Each side brush of a floor robot hangs on an upright spindle, driven by a belt pulley at the top. All heights are from the floor.

- Two plain bushes, 3.2 mm bore: the lower from 13.5 to 18.5, the upper from 54.7 to 59.7.
- Pulley: bore 2.92 mm, from 59.8 to 65.8, pressed on from above. A stop in the housing lies at 66.2.
- Brush hub: pushed on from below by hand. Its hexagonal socket is 5.7 mm across flats and reaches down to 8. Two spring barbs close over a shoulder at 11 and must hold about 8 N.
- Torque 5 mN·m at 151 rpm; the brush may jam while the belt slips.
- Dust, hair and some damp.
- Two per robot, 200,000 a year.

A slim shaft with one thick end suits cold heading: steel wire, no chips, and a head that is one with the shank.

The shank is 3 mm, which leaves 0.2 mm in the bushes and 0.08 mm of interference in the pulley. The spindle runs from 8 to 65.8 mm, 57.8 mm in all, so it ends flush with the pulley and 0.4 mm under the stop. Pushing on a brush loads that stop and not the belt.

The head is a hexagon 5.5 mm across flats and 3 mm high. It drives the brush without a key, and its upper face is the shoulder for the barbs. It holds 26.2 × 3 = 79 mm³, or 11 mm of wire. That is 3.7 diameters, too much to upset in one blow without buckling, so a cone is formed first.

The upper end has a 0.3 mm chamfer, which leads the shank into bushes and pulley.

Bare steel wire would rust in the damp and roughen the bushes, so the spindle is nickel-plated. The 3 mm is measured over the plating.

The model, in CadQuery:

```python
"""Spindle, head down; z = 0 is the underside of the head, 8 mm above the floor."""

import math

import cadquery as cq

LEAD = 0.3  # chamfer on the shank
AXLE_D = 3
HEX_AF = 5.5
HEX_H = 3
SPINDLE_L = 57.8


def shaft(d, length):
    return cq.Workplane("XY").circle(d / 2).extrude(length).edges("%CIRCLE").chamfer(LEAD)


def hexagon(across):
    """Sketch of a hexagon; two of its flats face along y."""
    return cq.Workplane("XY").polygon(6, across / math.cos(math.pi / 6))


spindle = shaft(AXLE_D, SPINDLE_L).union(hexagon(HEX_AF).extrude(HEX_H))

result = spindle
```
